At the back of a stepper motor, 20,000 a year, this part carries the rear bearing, anchors the clamping screws and lets the wires out sideways. Measured back from the stator's rear face, the 35 x 11 mm bearing ends at 12.5 mm, followed by a spring and shim 1.7 mm high that push with 110 N; four M4 screws at (38.5, -24.5) mm from the axis and each quarter turn reach 10.6 mm and pull 2.5 kN each; and coil ends and wiring fill the space from a 52 mm circle out to an octagon 75 mm across flats, with one flat toward +x, for 13.6 mm. The stator is an 86 mm stepped square with a 49 H6 bore and a rotor gap of 0.1 mm, and on the +x side a rubber grommet centred at 9 mm has a neck 8.5 mm wide and 3 mm long, its outer flange bearing at 42.9 mm and its 12 mm wide lip meeting the board at 38.6 mm.

Die-cast A380 gives the deep room and the notch without machining. The lathe cuts rim, 48.99 mm spigot and 35.01 mm bearing seat in one chucking, because any error between them comes straight off the 0.1 mm gap.

The bell is 17 mm long. Its seat floor lies 14.2 mm behind the stator, where bearing, spring and shim end, and leaves 2.8 mm of metal, or 2 mm in the relief at its middle.

The M4 threads run through to 5 mm holes cored from the back, which give the tap a run-out. About 10 mm of thread engages, so 2.5 kN makes a mean shear of 2,500/(π × 4 × 10) = 20 MPa.

The grommet's notch is 8 mm wide at the wires and opens toward the stator with 3 degrees a side. It therefore leaves the die without a slide, and the grommet drops in with its wires already threaded. A 13.5 mm wide relief behind the wall takes the inner lip. There is a 16 mm hole in the middle of the back.

The part in CadQuery (millimetres):

```python
"""Rear bell.

The rim, which meets the stator's rear face, lies at z = 0, and the back at z = -17.
STACK_REAR, REAR_SEAT and the other places along the shaft count from the motor's mounting face at its front.
"""

from math import cos, radians, tan
import cadquery as cq

FRAME = 86
BELL_L = 17
STACK_L = 121
STACK_FRONT = -BELL_L
STACK_REAR = STACK_FRONT - STACK_L
STEP = 29  # from the middle to the corner recesses
LOBE_R = 4.5
COVE_R = 6
TIE_X, TIE_Y = FRAME / 2 - LOBE_R, STEP - LOBE_R  # a tie screw stands in the middle of a lobe
STOCK = 0.5  # on faces that are turned
DRAFT = 1
CORE_DRAFT = 3
PIN_DRAFT = 1.5
CAST_R = 1
EDGE = 0.4  # lead-in chamfers
ROOM_AF = 76.8  # octagonal room for the coil ends
ROOM_DEPTH = 14
ROOM_R = 3
CORED_D, CORED_DEPTH = 4.5, 11  # lightens the lobes that take no screw
TAP_CORE = 3.2
TAP_RELIEF_D, TAP_RELIEF = 5, 5  # cored behind each thread
NOTCH_W, NOTCH_WALL, NOTCH_RELIEF = 8, 3, 13.5  # seat of the grommet
SHEET = 0.5
BORE = 49
POLES = 8
YOKE = 35  # from the axis to the yoke
LEAD_DEPTH = 9  # from the stack to the middle of the leads
BEARING_D = 35
BEARING_W = 11
SEAT_D = BEARING_D + 0.01
SEAT_RELIEF_D, SEAT_RELIEF = 29, 0.8
SPIGOT_D, SPIGOT_L = BORE - 0.01, 3  # centres the bell in the stator's bore
REAR_HOLE = 16
SHIM_T = 0.5
WAVE_GAP = 1.2
ROTOR_STACKS = 3
CUP_SHEETS = 32  # in each of the rotor's six iron cups; nominal: sheets are added or dropped to hold the six together within 0.5
CUP_L = CUP_SHEETS * SHEET
MAGNET_T = 4
SPACER_T = 1.5
STACK_PITCH = 2 * CUP_L + MAGNET_T + SPACER_T
ROTOR_L = ROTOR_STACKS * STACK_PITCH - SPACER_T
ROTOR_FRONT = STACK_FRONT - (STACK_L - ROTOR_L) / 2
ROTOR_REAR = ROTOR_FRONT - ROTOR_L
CORE_END = ROTOR_REAR - 1.5  # beyond the cups, so that their length does not shift the rear bearing
SLEEVE_L = 5
REAR_SHOULDER = CORE_END - SLEEVE_L
REAR_SEAT = REAR_SHOULDER - BEARING_W - WAVE_GAP - SHIM_T  # the floor of the rear seat
SCREW_D = 4
HALF_SLOT = 180 / POLES
TIES = [(TIE_X, -TIE_Y), (TIE_Y, TIE_X), (-TIE_X, TIE_Y), (-TIE_Y, -TIE_X)]
SPARE_LOBES = [(x, -y) for x, y in TIES]


def slope(angle):
    return tan(radians(angle))


def outline():
    """The stepped square that the bell shares with the stator."""
    a, b = FRAME / 2, STEP
    corners = [(a, -b), (a, b), (b, b), (b, a), (-b, a), (-b, b), (-a, b), (-a, -b), (-b, -b), (-b, -a), (b, -a), (b, -b), (a, -b)]
    return (
        cq.Sketch()
        .polygon(corners)
        .vertices(cq.selectors.BoxSelector((-b - 1, -b - 1, -1), (b + 1, b + 1, 1)))
        .fillet(COVE_R)
        .reset()
        .vertices(">X or <X or >Y or <Y")
        .fillet(LOBE_R)
        .reset()
    )


def octagon(across_flats, corner):
    radius = across_flats / 2 / cos(radians(HALF_SLOT))
    return cq.Sketch().regularPolygon(radius, POLES, HALF_SLOT).vertices().fillet(corner).reset()


def section(points):
    """A half section through the axis, from (radius, z) corners."""
    return cq.Workplane("XZ").polyline(points).close()


def coil_room(floor):
    """The core that leaves room for the coil ends round a bearing boss. The rim lies at z = 0, the floor below."""
    tip, root = SPIGOT_L + STOCK, -ROOM_DEPTH
    boss_r, seat_r = SPIGOT_D / 2 + 0.35, SEAT_D / 2 - 0.3
    boss = section([(0, tip), (boss_r, tip), (boss_r + (tip - root) * slope(PIN_DRAFT), root), (0, root)]).revolve()
    core = (
        cq.Workplane("XY", origin=(0, 0, tip))
        .placeSketch(octagon(ROOM_AF + 2 * tip * slope(CORE_DRAFT), ROOM_R))
        .extrude(root - tip, taper=CORE_DRAFT)
        .cut(boss)
        .faces("<Z")
        .edges()
        .fillet(CAST_R)
    )
    # bearing seat as cast, with a relief that clears the inner ring
    low, relief = floor + STOCK, floor - SEAT_RELIEF
    seat_low = seat_r - (tip - low) * slope(PIN_DRAFT)
    seat = (
        section([(0, relief), (SEAT_RELIEF_D / 2 - 0.5, relief), (SEAT_RELIEF_D / 2, low), (seat_low, low), (seat_r, tip), (0, tip)])
        .revolve()
        .edges("%CIRCLE")
        .filter(lambda e: e.Center().z < tip - 1 and abs(e.radius() - SEAT_RELIEF_D / 2) > 0.1)
        .fillet(0.6)
    )
    return core.union(seat)


def core_pin(d, depth, blind=False):
    """A tapered die pin that points down from z = 0."""
    pin = section([(0, 0), (d / 2, 0), (d / 2 - depth * slope(PIN_DRAFT), -depth), (0, -depth)]).revolve()
    if blind:
        pin = pin.faces("<Z").edges().fillet(CAST_R)
    return pin


def pins_at(places, z, pin):
    """Copies of a die pin at the given places, at height z."""
    return cq.Workplane("XY", origin=(0, 0, z)).pushPoints(places).eachpoint(lambda loc: pin.val().moved(loc))


def register_cut(floor):
    """What the lathe takes off a bell in one chucking: rim (z = 0), spigot and bearing seat."""
    spigot, seat, top = SPIGOT_D / 2, SEAT_D / 2, SPIGOT_L
    return section([(0, floor), (seat, floor), (seat, top - EDGE), (seat + EDGE, top), (spigot - EDGE, top), (spigot, top - EDGE), (spigot, -STOCK),
                    (spigot + 2, -STOCK), (spigot + 2, 0), (FRAME, 0), (FRAME, top + 2), (0, top + 2)]).revolve()


def rear_envelope():
    """The rear bell's outside, drafted from the parting at its rim."""
    relief = core_pin(TAP_RELIEF_D, TAP_RELIEF).rotate((0, 0, 0), (1, 0, 0), 180)
    return (
        cq.Workplane("XY", origin=(0, 0, STOCK))
        .placeSketch(outline())
        .extrude(-BELL_L - STOCK, taper=DRAFT)
        .faces("<Z")
        .edges()
        .fillet(CAST_R / 2)
        .cut(pins_at(TIES, -BELL_L, relief))
    )


def rear_casting():
    floor = REAR_SEAT - STACK_REAR
    spigot = cq.Workplane("XY").circle(SPIGOT_D / 2 + 2).extrude(SPIGOT_L + STOCK)
    bell = rear_envelope().union(spigot).cut(coil_room(floor))
    # notch for the grommet, and a relief for its inner lip
    r, top = NOTCH_W / 2, NOTCH_W / 2 + (LEAD_DEPTH + 1) * slope(CORE_DRAFT)
    notch = (
        cq.Workplane("YZ", origin=(YOKE, 0, 0))
        .moveTo(-r, -LEAD_DEPTH)
        .lineTo(-top, 1)
        .lineTo(top, 1)
        .lineTo(r, -LEAD_DEPTH)
        .threePointArc((0, -LEAD_DEPTH - r), (-r, -LEAD_DEPTH))
        .close()
        .extrude(FRAME / 4)
    )
    lip_relief = (
        cq.Workplane("XY", origin=(FRAME / 2 - NOTCH_WALL + 0.1 - 8 / 2, 0, STOCK))
        .placeSketch(cq.Sketch().rect(8, NOTCH_RELIEF).vertices().fillet(CAST_R).reset())
        .extrude(-ROOM_DEPTH - STOCK, taper=PIN_DRAFT)
    )
    bell = bell.cut(notch).cut(lip_relief)
    # cored holes
    return (
        bell.cut(core_pin(REAR_HOLE, BELL_L / 2).translate((0, 0, floor)))
        .cut(pins_at(TIES, STOCK, core_pin(TAP_CORE, BELL_L + STOCK - TAP_RELIEF)))
        .cut(pins_at(SPARE_LOBES, STOCK, core_pin(CORED_D, CORED_DEPTH, blind=True)))
    )


bell = rear_casting().cut(register_cut(REAR_SEAT - STACK_REAR))
bell = (
    bell.copyWorkplane(cq.Workplane("XY"))
    .pushPoints(TIES)
    .cskHole(SCREW_D, SCREW_D + 2 * EDGE, 90)  # M4 through
)

result = bell
```
